Lower deck of a six-legged robot, 5 a year; boards and battery above, rocks below. Datum: deck centre, angles anticlockwise from x; legs every 60° from 30°.

- Leg hubs, 150 mm out: 8 mm boss, four M2 screws on a 16 mm circle, two on the radial line. Each pushes 150 N in the deck's plane and up to 24 N upward. Outward, stay within 13 mm of the hub's axis.
- Posts, 120 mm out on the same lines: spigots 7.95 mm across, 1.8 long.
- Power board, M2.5: 81 x 51 pattern centred 86 out at 240°, long side tangential.
- Drawer axes: x towards -60°, origin 18 out at 30°. Guide screws, 2.9 mm: x -45, 25, 93 at y ±32; and (78, -37). M3 press nut, 4.2 mm hole: (113, -18).
- Three modules, M2.5 at (-17, -8) and (17, 8) from their centres: one at drawer (60, 54), along its axes; two 94 out along 120°, 22 to either side, x towards 30°.

The hubs load the deck mostly in its own plane, so flat sheet is enough: 2 mm 5052-H32, laser-cut, with no tooling for five a year. Across a hub's holes about 10 x 2 mm remains, so 150 N gives under 10 MPa. The 24 N upward, 30 mm outside the post, bends the arm with 720 N mm. Even if only the arm's 30 mm less the post's 8 mm hole resists it, that is about 49 MPa, against a yield of at least 159 MPa.

The outline is a hexagon, 141 mm from centre to corner, with an arm at each corner. The arm's tip has an 11.5 mm radius round the hub. That leaves 2.3 mm outside the M2 holes and stays inside the 13 mm limit. Fillets of 8 mm ease the arms' roots.

The post holes are reamed to 8.0 mm, which leaves the spigots 0.05 mm of play. The hub's boss gets 8.3 mm and its screws 2.3 mm, so they do not fight the posts for location.

Three windows with 8 mm corners save weight. They lie beside the drawer and the power board, so the sheet stays closed against rocks under both.

The part in CadQuery (millimetres):

```python
"""Bottom deck."""

import math
import cadquery as cq


def pos(x, y):
    return cq.Location((x, y, 0))


def rot(angle):
    return cq.Location((0, 0, 0), (0, 0, 1), angle)


LEG_ANGLES = [-90 + 60 * k for k in range(6)]
HIP_R = 150            # body centre to swing axis
SHEET = 2              # the deck's thickness
HORN_PCD = 16
HORN_SCREWS = 8
PILOT_D, PILOT_PLAY = 8, 0.3
M2_CLEAR = 2.3
M25_CLEAR = 2.8
DECK_R = 141
ARM_W, ARM_TIP, ARM_ROOT = 30, 11.5, 8
POST_R = 120
POST_BORE = 8
BAY_AT = rot(-60) * pos(0, 18)        # the battery's drawer pulls out along X, between the front and the front right leg
TRAY_X = (-55, 121)
LOCK_AT, CLINCH_HOLE = pos(113, -18), 4.2
GUIDE_END = 97
GUIDE_W = 64
TAPPING_CLEAR = 3.2
XT60_FLANGE = (32, 12, 3)
XT60_AT = (GUIDE_END + XT60_FLANGE[2], -37, 20.5)  # the battery's socket, on the guide; only its y is used here, for the guide's last screw
XT60_FOOT = 23
BOARD_HOLES = (81, 51)
BOARD_AT = rot(-30) * pos(0, -86)
MODULE_HOLES = (34, 16)
COMPUTER_SUPPLY_AT, BUS_ADAPTER_AT = (rot(30) * pos(x, 94) for x in (-22, 22))
LIDAR_SUPPLY_AT = BAY_AT * pos(60, 54)
BOTTOM_WINDOWS = [(BAY_AT * pos(-8, 68), 76, 36), (BAY_AT * pos(0, -54), 52, 26), (pos(-102, 4), 18, 70)]  # shut under battery and boards, against rocks
WINDOW_CORNER = 8
sin = lambda a: math.sin(math.radians(a))
cos = lambda a: math.cos(math.radians(a))


def corners(size):
    return [pos(x * size[0] / 2, y * size[1] / 2) for x, y in ((-1, -1), (1, 1), (1, -1), (-1, 1))]


def ring_of(diameter, count, start=0):
    return [pos(diameter / 2 * cos(start + 360 * k / count), diameter / 2 * sin(start + 360 * k / count)) for k in range(count)]


HORN_HOLES = ring_of(HORN_PCD, HORN_SCREWS)  # the hub's eight threads; this deck uses every second one
PLATE_HOLES = HORN_HOLES[::2]
POSTS = [rot(a) * pos(POST_R, 0) for a in LEG_ANGLES]
HIPS = [rot(a) * pos(HIP_R, 0) for a in LEG_ANGLES]
GUIDE_HOLES = [pos(x, side * GUIDE_W / 2) for x in (TRAY_X[0] + 10, 25, GUIDE_END - 4) for side in (-1, 1)] + [pos(GUIDE_END - XT60_FOOT + 4, XT60_AT[1])]
MODULE_SCREWS = corners(MODULE_HOLES)[:2]
LOWER_MOUNTS = [BOARD_AT * p for p in corners(BOARD_HOLES)] + [at * p for at in (COMPUTER_SUPPLY_AT, LIDAR_SUPPLY_AT, BUS_ADAPTER_AT) for p in MODULE_SCREWS]


def tapered(r, length, width):
    """A round end about the origin, with straight flanks to a square end along X."""
    touch = math.degrees(math.atan2(width / 2, length) + math.acos(r / math.hypot(length, width / 2)))
    x, y = r * cos(touch), r * sin(touch)
    return (
        cq.Workplane("XY")
        .moveTo(x, -y)
        .lineTo(length, -width / 2)
        .lineTo(length, width / 2)
        .lineTo(x, y)
        .threePointArc((-r, 0), (x, -y))
        .close()
        .extrude(SHEET)
    )


def deck_with_arms(screws):
    """The deck's plate, with the holes for hubs and posts. Each arm carries the lower end of a leg's swing joint."""
    arm = tapered(ARM_TIP, HIP_R - POST_R, ARM_W).val()
    plate = cq.Workplane("XY").polygon(6, 2 * DECK_R).extrude(SHEET).rotate((0, 0, 0), (0, 0, 1), 30)
    for hip in HIPS:
        plate = plate.union(arm.moved(hip * rot(180)))
    return (
        plate.edges("|Z")
        .filter(lambda e: math.hypot(e.Center().x, e.Center().y) < DECK_R)
        .fillet(ARM_ROOT)
        .faces(">Z").workplane(origin=(0, 0, 0))
        .pushPoints(HIPS).hole(PILOT_D + PILOT_PLAY)
        .pushPoints([hip * at for hip in HIPS for at in screws]).hole(M2_CLEAR)
        .pushPoints(POSTS).hole(POST_BORE)  # reamed
    )


deck = deck_with_arms(PLATE_HOLES)
for at, length, width in BOTTOM_WINDOWS:
    window = cq.Workplane("XY").box(length, width, SHEET, centered=(True, True, False)).edges("|Z").fillet(WINDOW_CORNER)
    deck = deck.cut(window.val().moved(at))

deck = (
    deck.faces(">Z").workplane(origin=(0, 0, 0))
    .pushPoints(LOWER_MOUNTS).hole(M25_CLEAR)  # for the boards' spacers
    .pushPoints([BAY_AT * at for at in GUIDE_HOLES]).hole(TAPPING_CLEAR)  # for the battery guide
    .pushPoints([BAY_AT * LOCK_AT]).hole(CLINCH_HOLE)  # for the self-clinching nut M3
)

result = deck
```
